- Holds a 0.8 kg safety scanner level above a swivel caster in the rear left corner of a robot.
- Datum: floor point midway between the drive wheels; x forward, y left, z up.
- Support surface at z = 154. Levelling screws press at (-254, 140), (-255, 219) and (-333, 141). M4 screws pull down at (-247, 133), (-248, 212) and (-326, 134).
- Chassis floor: top at z = 38, M5 screws from below at (-346, 158) and (-196, 158).
- Caster at (-265, 196): sweeps a 59 mm radius up to z = 65, and up to z = 72 when the suspension lifts it. Its 80 mm square mounting reaches z = 95, lifted z = 103.
- Suspension arm above the caster: y = 186 to 206, up to z = 142 in motion.
- Battery side at y = 120; its runner reaches y = 133, z = 68. At x = -360 to -336 a battery lug, screwed down on the runner, reaches y = 135, and z = 78 with its screw.
- Forward of x = -225 stay below z = 125, because of a motor.
- 300 a year.

The scanner must keep its aim, so I want a stiff bridge, and one blank of 4 mm S235 gives it: laser-cut, bent at feet and shelf, tapped and zinc-plated. Four millimetres takes the M4 and M5 threads.

The upright web stands at y = 138 to 142, between the battery runner and the caster's mounting. The swivelling caster just reaches that plane, so the web arches over it at z = 78, 13 mm above the wheels at rest and 6 mm when the suspension lifts them. Two feet, 30 and 26 mm wide, turn outward over the floor screws.

The shelf folds outward at the top through a 48 mm neck. Its underside at z = 150 clears the arm by 8 mm. Two support points lie right at the web or inboard of it, so two ears reach back to y = 126, still 6 mm from the battery. They are cut out of the web's own sheet on either side of the neck, so nothing has to be welded on. A diagonal cut removes the unused corner.

The part in FreeCAD (millimetres):

```python
"""Scanner stand. A channel that bridges the rear left caster and bears the scanner on a shelf whose top is at z = 154. Two ears of its shelf are cut out of its web."""

import FreeCAD as App
import Part
from FreeCAD import Vector
from math import atan2, cos, degrees, hypot, radians, sin, tan


def polar(r, angle, about=(0, 0)):
    return about[0] + r * cos(radians(angle)), about[1] + r * sin(radians(angle))


BODY_L = 745
BODY_W = 545
SCANNER = (301, -187)
FLOOR_Z = 30
FLOOR_T = 8
FLOOR_TOP = FLOOR_Z + FLOOR_T
TRAY_Z = 150
TRAY_T = 4
SCANNER_ANGLE = 135
LEVELLERS = [(66, 0), (10, 55), (10, -55)]
LEVEL_CLAMPS = [(x + 10, y) for x, y in LEVELLERS]
STAND_Y, STAND_FOOT, STAND_ARCH_Z, STAND_BOLTS = 138, (20, 28), 78, [(-346, 158), (-196, 158)]
UP = Vector(0, 0, 1)
DOWN = Vector(0, 0, -1)
XY = App.Rotation()
XZ = App.Rotation(Vector(1, 0, 0), 90)
YZ = App.Rotation(Vector(1, 1, 1), 120)


def on_top(points, z):
    return [(Vector(x, y, z), UP) for x, y in points]


def beneath(points, z):
    return [(Vector(x, y, z), DOWN) for x, y in points]


def shifted(points, to, angle=0):
    return [polar(hypot(x, y), degrees(atan2(y, x)) + angle, to) for x, y in points]


def outline(*corners):
    """A flat shape through corners (x, y) or (x, y, radius)."""
    points = [Vector(c[0], c[1], 0) for c in corners]
    ends, arcs = [], []
    for i, c in enumerate(corners):
        p = points[i]
        if len(c) == 2:
            ends.append((p, p))
            arcs.append(None)
            continue
        r = c[2]
        u = (points[i - 1] - p).normalize()
        v = (points[(i + 1) % len(points)] - p).normalize()
        half = u.getAngle(v) / 2
        start, end = p + u * (r / tan(half)), p + v * (r / tan(half))
        middle = p + (u + v).normalize() * (r / sin(half) - r)
        ends.append((start, end))
        arcs.append(Part.Arc(start, middle, end).toShape())
    edges = []
    for i, arc in enumerate(arcs):
        if arc:
            edges.append(arc)
        edges.append(Part.LineSegment(ends[i][1], ends[(i + 1) % len(ends)][0]).toShape())
    return Part.Face(Part.Wire(edges))


def angle_section(x, y, t, r):
    """Sheet bent square at the origin, with legs x and y over the outside."""
    tx, ty = t * x / abs(x), t * y / abs(y)
    return outline((0, 0, r + t), (x, 0), (x, ty), (tx, ty, r), (tx, y), (0, y))


def prism(face, at, rotation, along):
    """A flat shape put in its place and extruded."""
    face.Placement = App.Placement(at, rotation)
    return face.extrude(along)


def drill(shape, places, d, depth):
    """Holes that go in against each place's z."""
    return shape.cut([Part.makeCylinder(d / 2, depth, at, z * -1) for at, z in places])


STAND_TAPS = on_top(shifted(LEVEL_CLAMPS, (-SCANNER[0], -SCANNER[1]), SCANNER_ANGLE + 180), TRAY_Z + TRAY_T)
STAND_FOOT_TAPS = beneath(STAND_BOLTS, FLOOR_TOP)
STAND_X, STAND_EDGES, STAND_EAR = (-340, -240), (126, 226), 22

t, top, (foot_w, foot_l), (x0, x1), (y0, y1) = TRAY_T, TRAY_Z + TRAY_T, STAND_FOOT, STAND_X, STAND_EDGES
(a0, a1), (b0, b1) = ((x - foot_w / 2, x + foot_w / 2) for x, _ in STAND_BOLTS)
n0, n1, neck_z, root = x0 + STAND_EAR + t, x1 - STAND_EAR - t, TRAY_Z - STAND_EAR, STAND_Y + 2 * t
knee = FLOOR_TOP + 3 * t
web = outline((a0, FLOOR_TOP), (a1 + 10, FLOOR_TOP), (a1 + 10, knee), (n0 + 16, STAND_ARCH_Z, 8), (x1 + 4, STAND_ARCH_Z, 8), (b0 - 6, knee), (b0 - 6, FLOOR_TOP), (b1, FLOOR_TOP),
              (b1, STAND_ARCH_Z, 8), (x1, neck_z, 8), (n1, neck_z, 2), (n1, top + 1), (n0, top + 1), (n0, neck_z, 2), (a0, neck_z, 8))
shelf_ = outline((n0, root), (n1, root), (n1, root + t), (n1 + t, root + t), (n1 + t, y0, 3), (x1, y0, 3), (x1, y1, 3), (n1 + t, y1, 3), (x0, root + t, 3),
                 (x0, y0, 3), (n0 - t, y0, 3), (n0 - t, root + t), (n0, root + t))

aft = Vector(-BODY_L / 2, 0, 0)
lower = prism(angle_section(foot_l, neck_z - FLOOR_TOP, t, t), Vector(0, STAND_Y, FLOOR_TOP), YZ, aft)
upper = prism(angle_section(3 * t, neck_z - top, t, t), Vector(0, STAND_Y, top), YZ, aft)
part = lower.fuse(upper).removeSplitter()
part = part.common(prism(web, Vector(0, BODY_W, 0), XZ, Vector(0, -2 * BODY_W, 0)))
part = part.fuse(prism(shelf_, Vector(0, 0, TRAY_Z), XY, Vector(0, 0, t))).removeSplitter()
part = drill(part, STAND_FOOT_TAPS, 5, t)
part = drill(part, STAND_TAPS, 4, t)

result = part
Part.show(result)
```
